An arm reaches back through a cabinet wall and holds down a drive wheel's spring. This piece ties the arm to the chassis, and the arm must come off for service.

Take y forward from the wall's front face and z up from the deck's top.
1. A cross plate lies above, its underside at z = 230.
2. The arm is 20 mm thick and lies flat against this piece. It has two M12 threads at y = 33, z = 132 and z = 210.
3. The spring pushes the arm up with 2.9 kN at y = -85.
4. A moving mast tie passes at y = 69.
5. The deck ends about 2 mm ahead of the wall. The plate in the opening behind that edge rises up to 8 mm above the deck.
6. Two a truck, 600 a year.

About the screws the spring's lever is 118 mm, so 2.9 kN makes 340 N m. The two screws, 78 mm apart, take that as a pair of 4.4 kN forces. The chassis must take it along more than one edge.

A flat plate does this: 12 mm S355, laser-cut, 66 mm deep and 230 mm high, welded to deck, cross plate and wall. It stays 3 mm short of the moving tie.

Its lower rear corner is cut off, 15 mm along the deck and 20 mm up the wall. That keeps its foot on solid deck and clear of the plate that rises behind the edge.

Two 13.5 mm holes pass the M12 screws into the arm's threads, so the arm unbolts and the rib stays.

The part in build123d (millimetres):

```python
"""Spring rib, drawn flat: x is the brief's y less 215, y is the brief's z plus 350, and z runs through the thickness."""

import math
from build123d import *

CLEAR = {3: 3.4, 4: 4.5, 5: 5.5, 6: 6.6, 8: 9, 10: 11, 12: 13.5, 16: 17.5}
MAST_Y = -82
OUTER_DEEP = 134
OUTER_BACK = MAST_Y - OUTER_DEEP / 2
TIE_T = 20
SEAT_Z = 600
DECK_Z = 338
DECK_T = 12
BULKHEAD_Y = -215
DECK_TOP = DECK_Z + DECK_T
ARM_RIB_T = 12
ARM_BOLTS = [(-182, 482), (-182, 560)]
CUT = Mode.SUBTRACT


def outline(corners):
    """A face through corners (x, y) or (x, y, radius)."""
    points, turns = [Vector(*c[:2]) for c in corners], []
    for k, (corner, p) in enumerate(zip(corners, points)):
        if len(corner) < 3 or not corner[2]:
            turns.append([p])
            continue
        a, b = (points[k - 1] - p).normalized(), (points[(k + 1) % len(points)] - p).normalized()
        half = math.acos(a.dot(b)) / 2
        run = corner[2] / math.tan(half)
        turns.append([p + a * run, p + (a + b).normalized() * corner[2] * (1 / math.sin(half) - 1), p + b * run])
    edges = []
    for turn, following in zip(turns, turns[1:] + turns[:1]):
        if len(turn) == 3:
            edges.append(Edge.make_three_point_arc(*turn))
        if (turn[-1] - following[0]).length > 1e-6:
            edges.append(Edge.make_line(turn[-1], following[0]))
    return Face(Wire(edges))


def pad(plane, corners, depth, mode=Mode.ADD):
    with BuildSketch(plane) as sketch:
        add(outline(corners))
    extrude(sketch.sketch, amount=depth, dir=plane.z_dir, mode=mode)


def boss(plane, d, depth, at=((0, 0),), mode=Mode.ADD):
    with BuildSketch(plane) as sketch:
        with Locations(*at):
            Circle(d / 2)
    extrude(sketch.sketch, amount=depth, dir=plane.z_dir, mode=mode)


def holes(plane, d, depth, at=((0, 0),)):
    boss(plane, d, depth, at, CUT)


with BuildPart() as rib:
    pad(Plane.XY, [(OUTER_BACK, DECK_TOP), (OUTER_BACK, SEAT_Z - TIE_T), (BULKHEAD_Y, SEAT_Z - TIE_T), (BULKHEAD_Y, DECK_TOP + 20), (BULKHEAD_Y + 15, DECK_TOP)], ARM_RIB_T)
    holes(Plane.XY, CLEAR[12], ARM_RIB_T, ARM_BOLTS)

result = rib.part
```
